- This part stands upright along one edge of a drone's hub, between its two flat 3 mm plates, and makes them bend together.
- Datum: the wall's centre. The plates' inner faces are 44 mm above and below it.
- Each plate has three slots for it, 30.3 × 2.3 mm, at 120 mm to the left, at the centre and 120 mm to the right.
- A screwed spacer beside its middle and bolts beyond its ends hold the plates together.
- Load: upright shear of up to 400 N, half of one rotor's full thrust; the two walls next to an arm share it.
- Room: 350 mm long between the arm roots.
- It sits under a cover, in damp air. Low mass matters.
- 48 a year.

The plates are already held together by the spacer and bolts, so the wall only has to fit between them and resist shear. Tabs do that without brackets or screws: three on each long edge, 30 mm wide and 3 mm high, ending flush with the plates' outer faces.

It is a 2 mm 7075-T6 sheet, 340 mm long and 88 mm high between the tabs. A solid one would weigh about 170 g. Four windows of 72 × 64 mm take out about 100 g and leave a ladder with 12 mm strips above and below and 10 mm posts between.

The posts are the weak place. The windows' pitch is 82 mm and the strips' centres are 76 mm apart, so 400 N of shear pushes a post sideways with 400 × 82 / 76 = 430 N. That bends it with 430 × 32 = 13.8 N·m, or about 415 MPa on 33 mm³, against a yield of about 480 MPa. This is why I choose 7075 over a softer sheet. The windows' corners have 8 mm radii. Laser cutting gives slots and tabs that match, and the part is flat, so nothing needs bending. After cutting it is anodised, because bare 7075 pits in damp air.

CAD program (CadQuery, mm):

```python
"""Hub wall, drawn lying flat: x runs along it, y is up when it stands, and one face lies on z = 0."""

import cadquery as cq

THICK, THIN = 3, 2  # the two plate gauges
HUB_GAP = 88
WALL_L = 340
WALL_TAB = 30
WALL_TAB_X = (-120, 0, 120)

# Stands between the plates on tabs
wall = cq.Workplane("XY").rect(WALL_L, HUB_GAP).extrude(THIN)
tabs = (
    cq.Workplane("XY")
    .pushPoints([(x, 0) for x in WALL_TAB_X])
    .rect(WALL_TAB, HUB_GAP + 2 * THICK)
    .extrude(THIN)
)
windows = (
    cq.Workplane("XY")
    .pushPoints([(x, 0) for x in (-123, -41, 41, 123)])
    .rect(72, HUB_GAP - 24)
    .extrude(THIN)
    .edges("|Z")
    .fillet(8)
)

result = wall.union(tabs).cut(windows)
```
